- Visible front and both ends of the base under a 287 kg battery tower. Plan 540 × 350 mm outside, with R6 corners.
- Heights are from the ground, with the levelling feet screwed right in.
- The frame that the tower stands on lies flush on the top edge. Its underside is at 38.5 mm.
- A flat floor sheet fits inside, underside at 14 mm.
- Two channels, 40 mm wide and centred 205 mm either side of the middle, end against the inside of the front, from 15 to 38.5 mm up. They are welded to it, and bring the tower's weight to the feet.
- A separate panel, 490 mm wide, closes the middle of the rear.
- The lower edge keeps 2 mm off the ground.
- Load: about 2.8 kN on the frame, shared with the rear panel and the channels.
- Homes and farm buildings, 0 to 40 °C, hosed water.
- 10,000 a year.

The front and ends are on show, so I make them from one strip of 1.2 mm DC01 that also turns 25 mm round the rear corners. Both welded seams then lie at the back. The strip is nearly 1.3 m long, which would need a very long die, so it is laser cut and folded on a brake, then powder coated after welding.

It is 36.5 mm high, from 2 mm above the ground to the frame's underside. Its lower edge hangs clear of the ground, so it carries its share of the load as a beam to the channels, 410 mm apart. Spread round the frame, the load is 2,800 / 1,780 = 1.57 N/mm. The strip alone would see 1.57 × 410² / 8 / (1.2 × 36.5² / 6) = 124 MPa, and DC01 may yield from 140 MPa. The frame and the floor sheet, welded to it, lower that stress further.

The floor sheet lies 12 mm above the lower edge, which would leave that edge free to bend. A flange reaching 7 mm in stiffens it on all three sides. The flanges stop 20 mm short of the corners, with reliefs 1.2 mm wide at their ends, so that they stay clear of the corner bends.

CAD program (FreeCAD, mm):

```python
"""Base wall. Its lower edge lies on z = 0, which is 2 mm above the ground; the front faces -y."""

import FreeCAD as App
import Part
from FreeCAD import Vector
import math

WIDTH, DEPTH, CORNER = 540, 350, 6
BASE_H = 40
WALL_T = 1.2
RIM_T = 1.5
RETURN = 25  # the wall turns in so far at the back, to a seam that is welded and ground flush
FOOT_W = 7
FOOT_END = 20
BASE_GAP = 2


def rounded_block(width, depth, low, high, r):
    """A block centred on the z axis, from low to high, its upright edges rounded with r."""
    block = Part.makeBox(width, depth, high - low, Vector(-width / 2, -depth / 2, low))
    upright = [e for e in block.Edges if e.BoundBox.ZLength > (high - low) / 2]
    return block.makeFillet(r, upright)


def foot_flange(length):
    """The flange that stiffens the lower edge: along x, outer face on y = 0, turned toward +y."""
    x = -length / 2
    c = 2 * WALL_T  # centre of the bend in y and z, inside radius one thickness

    def bend(r):
        """Quarter arc from the upright leg to the foot."""
        m = c - r * math.sqrt(0.5)
        return Part.Arc(Vector(x, c - r, c), Vector(x, m, m), Vector(x, c, c - r)).toShape()

    upright = Part.makePolygon([
        Vector(x, WALL_T, c),
        Vector(x, WALL_T, 3 * WALL_T),
        Vector(x, 0, 3 * WALL_T),
        Vector(x, 0, c),
    ])
    foot = Part.makePolygon([
        Vector(x, c, 0),
        Vector(x, FOOT_W, 0),
        Vector(x, FOOT_W, WALL_T),
        Vector(x, c, WALL_T),
    ])
    section = Part.Wire(upright.Edges + [bend(2 * WALL_T)] + foot.Edges + [bend(WALL_T)])
    return Part.Face(section).extrude(Vector(length, 0, 0))


def skin(low, high):
    """Front and both ends of a tier in one sheet."""
    outside = rounded_block(WIDTH, DEPTH, low, high, CORNER)
    inside = rounded_block(WIDTH - 2 * WALL_T, DEPTH - 2 * WALL_T, low, high, CORNER - WALL_T)
    opening = Part.makeBox(
        WIDTH - 2 * RETURN, 4 * WALL_T, high - low,
        Vector(RETURN - WIDTH / 2, DEPTH / 2 - 2 * WALL_T, low),
    )
    return outside.cut(inside).cut(opening)


def wall(height, seam):
    """That sheet with a foot flange on each of its three sides."""
    sheet = skin(seam, height)
    for middle, turn, side in (((0, -DEPTH / 2), 0, WIDTH), ((WIDTH / 2, 0), 90, DEPTH), ((-WIDTH / 2, 0), -90, DEPTH)):
        place = App.Placement(Vector(*middle, 0), App.Rotation(Vector(0, 0, 1), turn)).toMatrix()
        length = side - 2 * FOOT_END
        relief = Part.makeBox(
            length + 2 * WALL_T, 4 * WALL_T, 2.5 * WALL_T,
            Vector(-length / 2 - WALL_T, -2 * WALL_T, 0),
        )
        sheet = sheet.cut(relief.transformed(place))  # bend reliefs
        sheet = sheet.fuse(foot_flange(length).transformed(place))
    return sheet.removeSplitter()


result = wall(BASE_H - BASE_GAP - RIM_T, 0)
Part.show(result)
```
